- Sits between gearhead and glue chamber of a small metering pump; carries the drive shaft and encloses its coupling.
- Datum: shaft axis at the lower face, z up.
- Below: a 48 mm square block. A ring of 16 outside diameter stands 2 above it. Four M4 tie screws on a 36 circle, at 30° either side of front and back, clamp the stack from above.
- Shaft: two bearings 8 × 16 × 5, stacked on that ring.
- Coupling: 20 across, z 15 to 36.4, with set screws at z 30.5 in front and 19.5 behind, turned by key from outside.
- Gearhead, 40 square, on top at z 41: pilot 26 × 2, four M3 on a 46 circle at 45°.
- Cable clip behind at z 32, M3.
- Load: 5 N m peak; glue pressure pushes the shaft up with 120 N.
- 400 a year; glue and solvent splashes.

Shaft and gearhead must share one axis, so both seats are bored in one block of 6061, 48 mm square and 41 mm high, with 6 mm chamfers. It is anodised black against splashes.

From below, a 16 mm bore 12 mm deep takes the ring and both bearings. It ends at a 2 mm shoulder that bears the 120 N: over π × 16 × 2 = 100 mm² that is 1.2 N/mm². From above, a 26 mm bore centres the gearhead and gives the coupling 3 mm all round.

The tie screws' heads sink to z 33, so the gearhead can lie flat over them. Their counterbores leave 1.2 mm to the main bore, thin but unloaded. A 9 mm hole in front, from z 24 to 33, lets a straight key reach the upper set screw; a 6 mm hole behind serves the lower one.

The model, in build123d:

```python
"""Bearing housing."""

import math
from build123d import *

PITCH = {3: 0.5, 4: 0.7, 5: 0.8, 6: 1.0}
CLEAR = {3: 3.4, 4: 4.5, 5: 5.5, 6: 6.6}
COUNTERBORE = {3: 6, 4: 7.5, 5: 9.5}
LEAD_IN = 0.4
BEARING_688 = (8, 10.6, 16, 5)
NUT_PCD = 32
COUPLING_SCREW_Z = (4.5, 15.5)
SPACER = 3
PUMP_SQ = 48
PUMP_CHAMFER = 6
HOUSING_H = 41
TIE_PCD = 36
ACCESS_Z = 28.5
KEY_HOLE_D = 9
TIE_SEAT = 33
SERVO_PCD = 46
GEARHEAD_PILOT = 26
GLAND_UP = 2
CLIP_Z = 32
UP = (0, 0, 1)
DOWN = (0, 0, -1)
RIGHT = (1, 0, 0)
BACK = (0, 1, 0)
FRONT = (0, -1, 0)
ADD, CUT = Mode.ADD, Mode.SUBTRACT
HANG = (Align.CENTER, Align.CENTER, Align.MAX)


def facing(side, points):
    """Places on a face that looks toward side."""
    return [Location(Plane(p, z_dir=side)) for p in points]


def level(points, z):
    return [(x, y, z) for x, y in points]


def polar(d, angles):
    return [(d / 2 * math.cos(math.radians(a)), d / 2 * math.sin(math.radians(a))) for a in angles]


def both_sides(half):
    """A symmetric outline from its right half."""
    return half + [(-x, y) for x, y in reversed(half)]


def holes(side, points, d, depth, sink=0):
    with Locations(*facing(side, points)):
        Cylinder(d / 2, depth, align=HANG, mode=CUT)
        if sink:
            Cone(d / 2, sink / 2, (sink - d) / 2, align=HANG, mode=CUT)


def seat(side, points, d, depth):
    """A bore with a lead-in."""
    holes(side, points, d, depth, d + 2 * LEAD_IN)


def tapped(side, points, m, depth, pitch=None):
    """A blind thread over its tap drill."""
    pitch = pitch or PITCH[m]
    holes(side, points, m, depth)
    holes(side, points, round((m - pitch) * 20) / 20, depth + 2 * pitch)


def counterbored(side, points, m, depth, head):
    holes(side, points, CLEAR[m], depth)
    holes(side, points, COUNTERBORE[m], head)


def outline(points, r=0, radii=None, voids=()):
    """A polygon with corners of radius r; radii gives single corners their own."""
    with BuildSketch() as sketch:
        for loop in (points, *voids):
            turn = sum(a[0] * b[1] - a[1] * b[0] for a, b in zip(loop, loop[1:] + loop[:1]))
            Polygon(*(loop if turn > 0 else loop[::-1]), align=None, mode=ADD if loop is points else CUT)
        wanted = {p: (radii or {}).get(p, r) for loop in (points, *voids) for p in loop}
        for size in sorted(set(wanted.values()) - {0}, reverse=True):
            fillet([v for v in sketch.vertices() if any(s == size and math.dist(p, (v.X, v.Y)) < 1e-6 for p, s in wanted.items())], size)
    return sketch.sketch


def octagon(w, d, c):
    return outline(both_sides([(w / 2 - c, -d / 2), (w / 2, c - d / 2), (w / 2, d / 2 - c), (w / 2 - c, d / 2)]))


def pad(sketch, start, end, along="z", mode=ADD):
    """Extrudes a sketch between two levels: an x-y sketch along z, an x-z sketch along y, a y-z sketch along x."""
    plane, way = {"z": (Plane.XY.offset(start), UP), "y": (Plane.XZ.offset(-start), BACK), "x": (Plane.YZ.offset(start), RIGHT)}[along]
    extrude(plane * sketch, amount=end - start, dir=way, mode=mode)


NUT_SCREWS, TIE_SCREWS = (polar(d, (60, 120, 240, 300)) for d in (NUT_PCD, TIE_PCD))
GEARHEAD_SCREWS = polar(SERVO_PCD, (45, 135, 225, 315))

shoulder = GLAND_UP + 2 * BEARING_688[3]
with BuildPart() as housing:
    pad(octagon(PUMP_SQ, PUMP_SQ, PUMP_CHAMFER), 0, HOUSING_H)
    seat(DOWN, [(0, 0, 0)], BEARING_688[2], shoulder)
    holes(DOWN, [(0, 0, 0)], 13, HOUSING_H)
    seat(UP, [(0, 0, HOUSING_H)], GEARHEAD_PILOT, HOUSING_H - shoulder - 2)
    counterbored(UP, level(TIE_SCREWS, HOUSING_H), 4, HOUSING_H, HOUSING_H - TIE_SEAT)
    tapped(UP, level(GEARHEAD_SCREWS, HOUSING_H), 3, 7)
    holes(FRONT, [(0, -PUMP_SQ / 2, ACCESS_Z)], KEY_HOLE_D, PUMP_SQ / 2)  # key hole for the coupling
    holes(BACK, [(0, PUMP_SQ / 2, shoulder + SPACER + COUPLING_SCREW_Z[0])], 6, PUMP_SQ / 2)  # for its lower screw
    tapped(BACK, [(0, PUMP_SQ / 2, CLIP_Z)], 3, 6)

result = housing.part
```
